- Three of these set the distance between the two halves of a planet carrier, a flange and a ring, in a small gear stage.
- Datum: the flange's face, on the gear axis.
- Flange: three reamed 3 mm holes on a 29 mm circle, midway between the planets, 6.5 mm deep, with a 0.3 chamfer.
- Planets: three, 21.7 mm over the teeth, on a 27 mm circle. Their bushes are 10.2 long and need 0.3 mm of end play between flange and ring.
- Ring: pressed down on the planets' pins until it stops on the spacers. It is 38 mm outside, with a 12 mm bore.
- Load: the press's thrust at assembly, then only light end thrust from the bushes.
- Runs in grease.
- Needed: 2,400 a year.

Only one size really matters here: the length from shoulder to end. It is 10.2 + 0.3 = 10.5 mm, and it is faced from the shoulder last. The press can then be run hard home and the end play comes out right without a gauge.

The body is 5 mm across. At its place the planets' teeth pass 3.2 mm from its centre, so 0.7 mm stays free on each side. It also lies wholly under the ring, between radii of 12 and 17 mm.

A 3.02 mm spigot, 5 mm long, presses into the flange and stops short of the hole's 6.5 mm depth. Its end is chamfered 0.3 to start straight. The spacer stays put while the planets are fitted.

Free-cutting steel suits 2,400 small turned pieces a year. It carries no torque and runs in grease, so it needs neither hardening nor plating.

CAD program (CadQuery, mm):

```python
"""Carrier spacer. Its origin is on the shoulder that stops on the carrier's flange."""

import cadquery as cq

PRESS = 0.04
PLANET_BUSH_L = 10.2
PLANET_FLOAT = 0.3
SPACER_D = 5
SPACER_SPIGOT_D = 3
SPACER_SPIGOT_L = 5
SPACER_L = PLANET_BUSH_L + PLANET_FLOAT
PIN_LEAD_IN = 0.3


spigot = SPACER_SPIGOT_D + PRESS / 2
spacer = (
    cq.Workplane("XY")
    .circle(SPACER_D / 2)
    .extrude(-SPACER_L)
    .union(
        cq.Workplane("XY")
        .circle(spigot / 2)
        .extrude(SPACER_SPIGOT_L)
        .faces(">Z")
        .chamfer(PIN_LEAD_IN)
    )
)

result = spacer
```
